On one side of a robot wrist three spur gears run in a row, in oil, at x = 0, 64 and 128 mm from the tilt axis. A plate must part them from the wrist. Its inner face lies on the tool frame at y = −86, where x = 104 to 150 offers metal to hold it. The gears begin at y = −100.5, and a cover closes over them. The plate also supports the tool frame on the wrist: a bearing 58 mm outside and 7 mm wide, centred on the tilt axis between y = −93 and −86, loads it with about 5 kN. Shafts pass through at x = 0 and 128, each with a 24 × 4 mm seal. The middle gear turns on a fixed 10 mm pin that this plate alone holds. The wrist's head behind is 101 mm in radius. 30 a year.

The stack on the tilt axis sets the thickness: 7 mm for the bearing, 1 mm of relief behind its inner ring and 4 mm for the seal make 12 mm. That leaves 2.5 mm to the gears.

5 kN on a seat of 58 × 7 mm is 12 N/mm², easy for 7075. The alloy is also firm enough to hold the middle gear's pin in a reamed 10 mm hole over the full 12 mm.

Bearing seat and pin hole set the middle gear's distance from the first, and the seals must sit true to their shafts, so all these bores are made in one clamping from plate. A casting would need the same boring and a pattern besides.

The outline is round, 104 mm in radius, which just covers the wrist's head, and tapers to a blunt nose over the tool frame. Four M8 screws clamp it there. Six M6 threads round the edge take the cover.

Two 8 mm dowels at x = 140, z = ±70 mm fix its angle. In their 9 mm holes the screws alone would let it turn about the tilt axis, by 0.45 mm at x = 128, where the seal bears about 0.2 mm; and 5 kN across the nose, 125 mm from the screws' middle, ask 3.7 kN of friction at each screw, where even class 12.9 gives about 3.5 kN at a friction of 0.12. The dowels carry that load without any friction: 5.6 kN each, which is 154 N/mm² of shear in the pin, where the 4.2 mm core hole of its M5 thread reaches the joint, and 58 N/mm² on the plate's hole.

The dowel holes are reamed at assembly, through the plate and 12 mm into the tool frame, while the plate sits on its bearing and a sleeve in the empty seal bore centres it on the shaft at x = 128. They are blind, so the dowels are 24 mm long with an internal thread to pull them by. The tool frame's designer is asked to keep the metal behind them solid to a depth of 16 mm.

The part in FreeCAD (millimetres):

```python
"""Gear plate."""

import math
import FreeCAD as App
import Part
from FreeCAD import Vector

CLEARANCE = {3: 3.4, 4: 4.5, 5: 5.5, 6: 6.6, 8: 9, 10: 11, 12: 13.5, 16: 17.5, 24: 26}
SNUG = 0.02
LEAD_IN = 0.5
WRIST_MODULE = 2
SIDE_TEETH = (20, 44)
TRUNNION_SEAT = 58 - SNUG  # press fit for bearing 6809
CROSS_SEAL = (16, 24, 4)
CROSS_X = WRIST_MODULE * sum(SIDE_TEETH)
SWING_Y = -86
CHEEK_R = 104
CHEEK_NOSE = (135, 56, 30)
GEAR_PLATE_T = 12
Y_DIR = Vector(0, 1, 0)


def drilled(x, z, d):
    """A cutter for a plain hole through the plate."""
    return [Part.makeCylinder(d / 2, GEAR_PLATE_T, Vector(x, COVER_Y, z), Y_DIR)]


def reamed(x, z, d):
    """A cutter for a hole through the plate, with a lead-in on the cover side."""
    lead = Part.makeCone(d / 2 + LEAD_IN, d / 2, LEAD_IN, Vector(x, COVER_Y, z), Y_DIR)
    return drilled(x, z, d) + [lead]


def fit(y, d, height):
    """A seat with a lead-in, for a bearing, seal or spigot."""
    straight = height - LEAD_IN
    return [Part.makeCylinder(d / 2, straight, Vector(0, y, 0), Y_DIR),
            Part.makeCone(d / 2, d / 2 + LEAD_IN, LEAD_IN, Vector(0, y + straight, 0), Y_DIR)]


TRUNNION_Y = SWING_Y - 7


def cheek_outline(y):
    """Round about the tilt axis, and tapering to a blunt nose over the tool frame."""
    x, z, r = CHEEK_NOSE
    lean = math.degrees(math.atan2(z, x) + math.acos((CHEEK_R - r) / math.hypot(x, z)))

    def polar(radius, angle, cx=0, cz=0):
        a = math.radians(angle)
        return Vector(cx + radius * math.cos(a), y, cz + radius * math.sin(a))

    edges = [Part.Arc(polar(CHEEK_R, lean), Vector(-CHEEK_R, y, 0), polar(CHEEK_R, -lean)).toShape(),
             Part.LineSegment(Vector(x + r, y, -z), Vector(x + r, y, z)).toShape()]
    for side in (-1, 1):
        nose = [polar(r, side * a, x, side * z) for a in (lean, lean / 2, 0)]
        edges += [Part.LineSegment(polar(CHEEK_R, side * lean), nose[0]).toShape(), Part.Arc(*nose).toShape()]
    return Part.Wire(Part.sortEdges(edges)[0])


COVER_Y = SWING_Y - GEAR_PLATE_T
GEAR_PLATE_TAPS = [(x, s * z) for x, z in ((115, 34), (134, 52)) for s in (-1, 1)]
COVER_TAPS = [(x, s * z) for x, z in ((-76, 44), (30, 83), (148, 32)) for s in (-1, 1)]
GEAR_PLATE_DOWELS = [(140, z) for z in (-70, 70)]  # reamed at assembly, and on into the tool frame

cutters = fit(TRUNNION_Y, TRUNNION_SEAT, 7)
cutters.append(Part.makeCylinder(53 / 2, 1, Vector(0, TRUNNION_Y - 1, 0), Y_DIR))
cutters += reamed(CROSS_X / 2, 0, 10)  # idler
for x in (0, CROSS_X):
    cutters += reamed(x, 0, CROSS_SEAL[1])
for x, z in GEAR_PLATE_TAPS:
    cutters += drilled(x, z, CLEARANCE[8])
for x, z in GEAR_PLATE_DOWELS:
    cutters += reamed(x, z, 8)
for x, z in COVER_TAPS:
    cutters += drilled(x, z, 6)

part = Part.Face(cheek_outline(COVER_Y)).extrude(Vector(0, GEAR_PLATE_T, 0))
for cutter in cutters:
    part = part.cut(cutter)

result = part.removeSplitter()
Part.show(result)
```
